- Sits between a reducer's output and the robot link that it turns, and closes the reducer's grease space.
- Datum: the reducer's output face, z = 0, positive toward the link.
- Reducer: Ø69.9 outside, Ø51.5 bore, sixteen M3 threads on Ø62, first at 11.25°. An O-ring in its output face, in a groove from Ø54 to Ø56.8, seals on this part and keeps the grease from the screws.
- Link: Ø70 recess, 7 mm web with a Ø44 hole in its middle. M3 x 20 screws pass link and flange. A Ø3 dowel at radius 31, 0°, is to stay in the flange.
- An O-ring of 1 mm cord must seal reducer, flange and link together at the outer edge.
- Rotor shaft: Ø28, ends at z = 1.5, up to 4,860 rpm; its seal is 28 x 35 x 4.
- A Ø22 cable tube, bore Ø19, is bonded in from behind, its end at z = 11.
- Loads: 96 N m peak torque, 85 N m bending while holding.
- 600 a year, two per robot.

Everything on this part is round and on one axis, so it is turned from 7075-T6 bar, then drilled, with the dowel hole reamed.

The plate is 7 mm thick. With the link's 7 mm web, that leaves a 20 mm screw 6 mm of thread in the reducer. At 96 N m each screw position holds 96 / 0.031 / 16 = 194 N by friction.

A Ø51.44 spigot, 2.5 mm long, centres it in the reducer, and the Ø69.9 rim centres the link. The rim's rear corner is cut away at a slant, so that one O-ring there touches reducer, flange and link.

Inside the spigot a Ø35 bore, 4.5 mm deep, holds the shaft seal. Behind it the cable tube glues into a 9 mm long seat of Ø22.1 and stops against a lip. That length needs more than the plate, so a Ø28 hub rises 6 mm on the link side. The dowel hole is Ø2.98, which grips the pin.

The part in build123d (millimetres):

```python
"""Output flange 20. The reducer's output face, the brief's datum, lies at z = 3 here; +Z points toward the link."""

import math
from dataclasses import dataclass, replace
from build123d import *

PILOT_PLAY = 0.06
GLUE_GAP = 0.1
DOWEL_FIT = 0.02  # so tight in the output flange, and so loose in the link
CORNER_GROOVE = 1.4
LEAD_IN = 0.5
CLEARANCE = {2.5: 2.9, 3: 3.4, 4: 4.5, 5: 5.5, 6: 6.6}
HEAD = {2.5: 4.5, 3: 5.5, 4: 7, 5: 8.5, 6: 10}  # ISO 4762
CAP_BORE = 19
SPIGOT = 2.5
BEARING_LIP = 1.5
WAVE_WASHER = 0.5
CLIP_THICK = 0.7
CLIP_PLAY = 0.05
CLIP_GROOVE = 0.8
CLIP_DEPTH = 0.5
STANDOFF_HEIGHT = 6
ENCODER_DISC, ENCODER_GAP, READER_THICK = 3.5, 0.5, 2
HEAT_PLATE_THICK = 5.5
BRAKE_STEP = 1
THERMAL_PAD_GAP = 1.2
OIL_PLUG_THREAD = 8
OIL_PLUG_CIRCLE = 68


@dataclass(frozen=True)
class Board:
    """A ring-shaped servo drive; sockets stand at (radius, angle), and cables of these diameters pass its hole at lane_r."""
    name: str
    kit: str  # of standoffs, screws and grommet
    d: float
    hole: float
    circle: float
    screw: float
    notch: float
    lane_r: float
    cables: tuple
    sockets: tuple

    def socket(self, name):
        return next((r, a) for n, r, a in self.sockets if n == name)


LARGE_BOARD = Board("Large", "Large", 84, 34, 74, 3, 10, 9, (("power", 6), ("bus", 4), ("user", 6), ("air", 6), ("feed", 7)),
                    (("motor", 37, 90), ("power in", 34, 166), ("power out", 33, 200), ("bus in", 36, 262), ("bus out", 36, 286), ("encoder", 36, 316), ("brake", 36, 342)))
HEAVY_BOARD = replace(LARGE_BOARD, name="Heavy", d=112, circle=100, notch=13,
                      sockets=(("motor", 47, 90), ("power in", 46, 180), ("bus in", 49, 264), ("bus out", 49, 284), ("encoder", 49, 312), ("brake", 49, 334)))
SMALL_BOARD = Board("Small", "Small", 60, 20, 52, 2.5, 8, 5.5, (("power", 4), ("bus", 3.5), ("user", 6), ("air", 6)),
                    (("motor", 25, 90), ("power in", 24, 160), ("power out", 24, 200), ("bus in", 25, 264), ("bus out", 25, 288), ("encoder", 25, 314), ("brake", 25, 338)))


@dataclass(frozen=True)
class Size:
    """One size of joint module. Z is its axis, 0 at the seam, and the output looks toward +Z."""
    name: int
    gear_d: float  # hat-type strain wave unit with its crossed roller bearing
    gear_circle: float
    gear_ring: float
    output_d: float
    output_circle: float
    output_proud: float
    sleeve_d: float
    cam_width: float
    screw: float
    cord: float  # of the O-rings
    back_groove: float  # bore of the O-ring groove in the flexspline's back
    face_groove: float  # and of that in the circular spline's face, if it has one
    gear_screw_length: float
    link_screw_length: float
    dowel: float
    dowel_length: float
    seam_seal: float
    seat_play: float  # of the module in its castings
    wall: float  # motor housing flange
    seat_ring: float  # tapped ring of the casting
    seat_bore: float
    flange: float  # output flange
    hub: float
    link_flange: float
    link_hole: float
    housing_d: float
    stator_d: float
    stator_length: float
    rotor_d: float
    bearing: tuple  # name, bore, outside, width
    rotor_seat: float
    nose_d: float
    nose_press: float  # under wave generator and brake hub: twice the tolerance of the ground seat
    shaft_bore: float
    shaft_seal: tuple  # outside, width
    nose_seal_d: float
    tube_d: float
    tube_wall: float
    brake_length: float
    motor_screw: float
    motor_screw_length: float
    lead_r: float
    lead_d: float
    board: Board
    land: tuple  # length and width of the heat plate's lands, and of their pads
    lands: tuple  # x, y and turn of each: as near under a half bridge as encoder and plug pins allow
    reliefs: tuple = ()  # angles

    gear_screws, output_screws = 12, 16
    groove = property(lambda s: CORNER_GROOVE * s.cord)
    gear_front = property(lambda s: -(s.seam_seal + s.screw + 2))
    gear_back = property(lambda s: s.gear_front - s.gear_ring)
    seat = property(lambda s: s.gear_back - s.wall)
    output_face = property(lambda s: s.gear_front + s.output_proud)
    flange_face = property(lambda s: s.output_face + s.flange)
    link_back = property(lambda s: s.flange_face + s.link_flange)
    spot_d = property(lambda s: s.output_circle + HEAD[s.screw] + 3)
    sleeve_bore = property(lambda s: s.sleeve_d - 2)
    spline_bore = property(lambda s: s.sleeve_d + 0.5)
    cam_front = property(lambda s: s.output_face - SPIGOT - 1.5)
    cam_back = property(lambda s: s.cam_front - s.cam_width)
    journal = property(lambda s: s.bearing[1])
    bearing_d = property(lambda s: s.bearing[2])
    bearing_width = property(lambda s: s.bearing[3])
    race_d = property(lambda s: s.journal + (s.bearing_d - s.journal) / 3)
    lip_bore = property(lambda s: math.ceil(s.race_d + 1))
    seal_width = property(lambda s: s.shaft_seal[1])
    clip_wall = property(lambda s: s.seat + s.bearing_width + CLIP_THICK + CLIP_PLAY)
    clip_groove = property(lambda s: (s.journal - 2 * CLIP_DEPTH, s.clip_wall - CLIP_GROOVE, s.clip_wall))  # diameter, from, to
    clip_d = property(lambda s: math.floor(s.race_d))
    hub_front = property(lambda s: s.seat + s.bearing_width + BEARING_LIP + s.seal_width)
    stator_front = property(lambda s: s.seat - 2)
    housing_end = property(lambda s: s.stator_front - s.stator_length - SPIGOT - 1)
    rear_bearing = property(lambda s: s.housing_end + SPIGOT - s.bearing_width)
    plate_back = property(lambda s: s.rear_bearing - WAVE_WASHER - 2)
    brake_back = property(lambda s: s.plate_back - s.brake_length)
    shaft_end = property(lambda s: s.brake_back - ENCODER_GAP - ENCODER_DISC)
    shaft_nose = property(lambda s: s.output_face - SPIGOT + s.seal_width)
    reader_back = property(lambda s: s.shaft_end - ENCODER_GAP - READER_THICK)
    tube_end = property(lambda s: s.reader_back - ENCODER_GAP - ENCODER_DISC)
    tube_front = property(lambda s: s.flange_face + s.hub - 2)
    tube_bore = property(lambda s: s.tube_d - 2 * s.tube_wall)
    board_face = property(lambda s: s.reader_back - STANDOFF_HEIGHT)
    motor_circle = property(lambda s: (s.housing_d + s.stator_d) / 2)
    brake_pilot = property(lambda s: s.housing_d - 2 * BRAKE_STEP)
    heat_plate_back = property(lambda s: s.brake_back - HEAT_PLATE_THICK)
    reader_d = property(lambda s: s.nose_d + 14)
    reader_foot = property(lambda s: 2 * s.board.screw + 1)
    land_face = property(lambda s: s.board_face + THERMAL_PAD_GAP)


SIZE_40 = Size(40, gear_d=170, gear_circle=158, gear_ring=33, output_d=135, output_circle=122, output_proud=20, sleeve_d=102, cam_width=16,
               screw=6, cord=1.5, back_groove=140, face_groove=106, gear_screw_length=55, link_screw_length=30, dowel=5, dowel_length=16,
               seam_seal=8, seat_play=0.14, wall=8, seat_ring=16, seat_bore=140, flange=10, hub=8, link_flange=10, link_hole=90, housing_d=131, stator_d=115, stator_length=44, rotor_d=72,
               bearing=("6809", 45, 58, 7), rotor_seat=48, nose_d=42, nose_press=0.04, shaft_bore=37, shaft_seal=(55, 4), nose_seal_d=52, tube_d=35, tube_wall=2,
               brake_length=22, motor_screw=4, motor_screw_length=45, lead_r=50, lead_d=10, board=HEAVY_BOARD,
               land=(20, 10), lands=((-33, 21.5, 0), (0, 36.5, 0), (33, 21.5, 0)))
SIZE_20 = Size(20, gear_d=90, gear_circle=84, gear_ring=19, output_d=70, output_circle=62, output_proud=14, sleeve_d=51, cam_width=8,
               screw=3, cord=1, back_groove=72, face_groove=54, gear_screw_length=30, link_screw_length=20, dowel=3, dowel_length=12,
               seam_seal=6, seat_play=0.1, wall=5, seat_ring=9, seat_bore=77, flange=7, hub=6, link_flange=7, link_hole=44, housing_d=74, stator_d=60, stator_length=26, rotor_d=39,
               bearing=("6706", 30, 37, 4), rotor_seat=32, nose_d=28, nose_press=0.03, shaft_bore=23.5, shaft_seal=(37, 4), nose_seal_d=35, tube_d=22, tube_wall=1.5,
               brake_length=14, motor_screw=3, motor_screw_length=30, lead_r=25, lead_d=5, board=SMALL_BOARD,
               land=(8, 6), lands=((-19, 16, 50), (20, 15, -53)), reliefs=(56, -56))
SIZE_17 = Size(17, gear_d=80, gear_circle=74, gear_ring=18, output_d=60, output_circle=54, output_proud=14, sleeve_d=44, cam_width=7,
               screw=3, cord=1, back_groove=62, face_groove=0, gear_screw_length=30, link_screw_length=16, dowel=3, dowel_length=20,
               seam_seal=6, seat_play=0.1, wall=5, seat_ring=10, seat_bore=67, flange=5, hub=5, link_flange=6.5, link_hole=CAP_BORE, housing_d=64, stator_d=50, stator_length=26, rotor_d=30,
               bearing=("6704", 20, 27, 4), rotor_seat=22, nose_d=18, nose_press=0.025, shaft_bore=13.5, shaft_seal=(28, 4), nose_seal_d=24, tube_d=12, tube_wall=1,
               brake_length=14, motor_screw=3, motor_screw_length=30, lead_r=20.5, lead_d=5, board=SMALL_BOARD,
               land=(8, 6), lands=((-16.5, 11.5, 55), (0, 20, 0), (17.5, 10.5, -59)))


def polar(r, angle):
    return r * math.cos(math.radians(angle)), r * math.sin(math.radians(angle))


def bolt_circle(d, count, start=None):
    return [polar(d / 2, (180 / count if start is None else start) + k * 360 / count) for k in range(count)]


def turned(points, breaks=(), size=LEAD_IN, rounds=(), radius=0):
    """A body of revolution about Z from corners (diameter, z); breaks and rounds name the corners that are chamfered and filleted."""
    with BuildPart() as body:
        with BuildSketch(Plane.XZ) as half:
            Polygon(*[(d / 2, z) for d, z in points], align=None)
            corner = lambda k: half.vertices().sort_by_distance((points[k][0] / 2, points[k][1], 0))[0]
            if breaks:
                chamfer([corner(k) for k in breaks], size)
            if rounds:
                fillet([corner(k) for k in rounds], radius)
        revolve(axis=Axis.Z)
    return body.part


def rod(d, z0, z1):
    return Solid.make_cylinder(d / 2, abs(z1 - z0), Plane.XY.offset(min(z0, z1)))


def at_spots(plane, spots, shape, z=0):
    return [plane.location * Pos(x, y, z) * shape for x, y in spots]


def output_holes(plane, s, z0, z1, dowel_play=0):
    bolts = at_spots(plane, bolt_circle(s.output_circle, s.output_screws), rod(CLEARANCE[s.screw], z0, z1))
    return bolts + at_spots(plane, [(s.output_circle / 2, 0)], rod(s.dowel + dowel_play, z0, z1))


def oil_spots(s): return bolt_circle(OIL_PLUG_CIRCLE, 2, 0) if s is SIZE_40 else []


s = SIZE_20

pilot, spigot, back, hub, top = s.output_d - s.seat_play, s.spline_bore - PILOT_PLAY, s.output_face - SPIGOT, s.tube_d + 6, s.flange_face + s.hub
floor, seat = s.shaft_nose + LEAD_IN, s.tube_d + GLUE_GAP
corner = [(pilot, s.output_face)] if s is SIZE_17 else [(s.output_d - 2 * s.groove, s.output_face), (pilot, s.output_face + s.groove - s.seat_play / 2)]
with BuildPart() as flange:
    add(turned([(pilot, s.flange_face), (hub, s.flange_face), (hub, top), (s.tube_bore, top), (s.tube_bore, s.tube_front), (seat, s.tube_front), (seat, floor),
                (s.nose_seal_d, floor), (s.nose_seal_d, back), (spigot, back), (spigot, s.output_face), *corner], breaks=(0, 2, 3, 6, 8, 9)))
    add(output_holes(Plane.XY, s, s.output_face, s.flange_face, -DOWEL_FIT) + at_spots(Plane.XY, oil_spots(s), rod(OIL_PLUG_THREAD, back, s.flange_face)), mode=Mode.SUBTRACT)

result = flange.part
```
